- Closes one long side of a test rover's electronics box, 600 x 200 mm, against sand and knocks.
- Datum: the middle of that side; first number toward the rear, second up.
- Frame: rebates 1.5 mm deep, starting 6 mm inside the box's edges. M3 threads at 0, ±87, ±178, ±268 and ±288 along both long edges (±88 up), and at 0 and ±68 up along both ends (±288).
- Cable bundle: a grommet for a 35 mm hole, at (0, -57).
- Hung inside on M3 screws from outside: a sensor interface at (209 ±27, -1 ±56) and a distribution box at (-195 ±27, 6).
- Two upright stiffening bars inside, at -80 and 116, with M3 threads at 0 and ±76 up.
- Four a year, for left and right sides.

The rebates set the thickness: 1.5 mm sheet lies flush. At 587.4 x 187.4 mm the panel keeps 0.3 mm from the rebate's edge all round, and its corners are rounded to 3 mm.

A sheet this long and thin would drum, but the bars behind it take care of that, so it needs no folds. All 36 screw holes are plain 3.4 mm clearance for M3 button heads, and the grommet's hole is 35. With nothing bent or countersunk, the laser does the whole job in one cut, and the same panel serves left and right, because both sides carry their units at the same distance to the rear. I choose 5052, anodised after cutting.

CAD program (CadQuery, mm):

```python
"""Side wall."""

import cadquery as cq

SIDES = (-1, 1)
CLEAR = {2.5: 2.9, 3: 3.4, 4: 4.5, 5: 5.5, 6: 6.6, 8: 9}


def grid(us, vs):
    return [(u, v) for u in us for v in vs]


def both(*sizes):
    return sorted({s * v for v in sizes for s in SIDES})


BOX_L = 600
BOX_H = 200
PANEL_T = 1.5
RAIL_BEAD = 6
RAIL_HOLE = 12  # screw line from the box's edge
PANEL_INSET, PANEL_R = RAIL_BEAD + 0.3, 3
LONG_HOLES = both(0, 87, 178, 268)
UPRIGHT_HOLES = both(0, 68)
EDGE_Y = BOX_L / 2 - RAIL_HOLE
EDGE_Z = BOX_H / 2 - RAIL_HOLE
SIDE_SCREWS = grid(LONG_HOLES + both(EDGE_Y), both(EDGE_Z)) + grid(both(EDGE_Y), UPRIGHT_HOLES)
GROMMET_AT = (0, -57)
GROMMET_HOLE = 35
INTERFACE_AT, INTERFACE_HOLES = (209, -1), grid(both(27), both(56))
HUB_BOX_AT, HUB_BOX_HOLES = (-195, 6), grid(both(27), [0])
WALL_UNIT_SCREWS = [(at[0] + u, at[1] + v) for at, spots in ((INTERFACE_AT, INTERFACE_HOLES), (HUB_BOX_AT, HUB_BOX_HOLES)) for u, v in spots]
WALL_BARS, WALL_BAR_HOLES = (-80, 116), both(0, 76)  # upright stiffeners behind each side wall
WALL_BAR_SCREWS = grid(WALL_BARS, WALL_BAR_HOLES)


result = (
    cq.Workplane("XY")
    .box(BOX_L - 2 * PANEL_INSET, BOX_H - 2 * PANEL_INSET, PANEL_T, centered=(True, True, False))
    .edges("|Z")
    .fillet(PANEL_R)
    .faces(">Z")
    .workplane(origin=(0, 0, 0))
    .pushPoints(SIDE_SCREWS + WALL_UNIT_SCREWS + WALL_BAR_SCREWS)
    .hole(CLEAR[3])
    .faces(">Z")
    .workplane(origin=(0, 0, 0))
    .pushPoints([GROMMET_AT])
    .hole(GROMMET_HOLE)
)
```
